On the pivot of a hand shear, a disc spring of 80 mm outside and 41 mm bore presses the blade arm against its bearing ring. Something has to squeeze that spring to exactly the right height and hold it there. The 40 mm shaft steps down to an M30 × 1.5 thread; its shoulder has a 1 mm chamfer and marks the correct height. The part is drawn against this shoulder by a nut of 46 mm across flats, tightened to 200 N m, and the spring's inner rim then pushes back with 10.4 kN. Nothing turns relative to it. Each shear has one pivot, so the order is 200 pieces a year.

A plain thick washer does this: the nut clamps it to the shoulder, so the spring's force depends on the shaft's length and not on the fitter's arm.

At 200 N m the nut pulls with roughly 200 / (0.2 × 0.030) = 33 kN. The spring takes 10.4 kN of that and the shoulder the remaining 23 kN. The shoulder's contact ring runs from 31.5 to 38 mm diameter, about 355 mm², so it carries some 65 MPa, which C45 bears easily.

The spring's rim touches only 1.5 mm outside the shoulder's edge, so 6 mm of thickness hardly bends. The bore of 30.5 mm slips over the thread. The washer is turned from bar to 70 mm outside, with 0.5 mm chamfers.

The model, in FreeCAD:

```python
"""Pivot washer."""

import FreeCAD as App
import Part
from FreeCAD import Vector

PIVOT_WASHER_D = 70
PIVOT_WASHER_T = 6
PIVOT_NUT = 30

bore = PIVOT_NUT + 0.5
outside = PIVOT_WASHER_D
length = PIVOT_WASHER_T
edge = 0.5

part = Part.makeCylinder(outside / 2, length)
part = part.cut(Part.makeCylinder(bore / 2, length))
part = part.makeChamfer(edge, [e for e in part.Edges if isinstance(e.Curve, Part.Circle)])

result = part
Part.show(result)
```
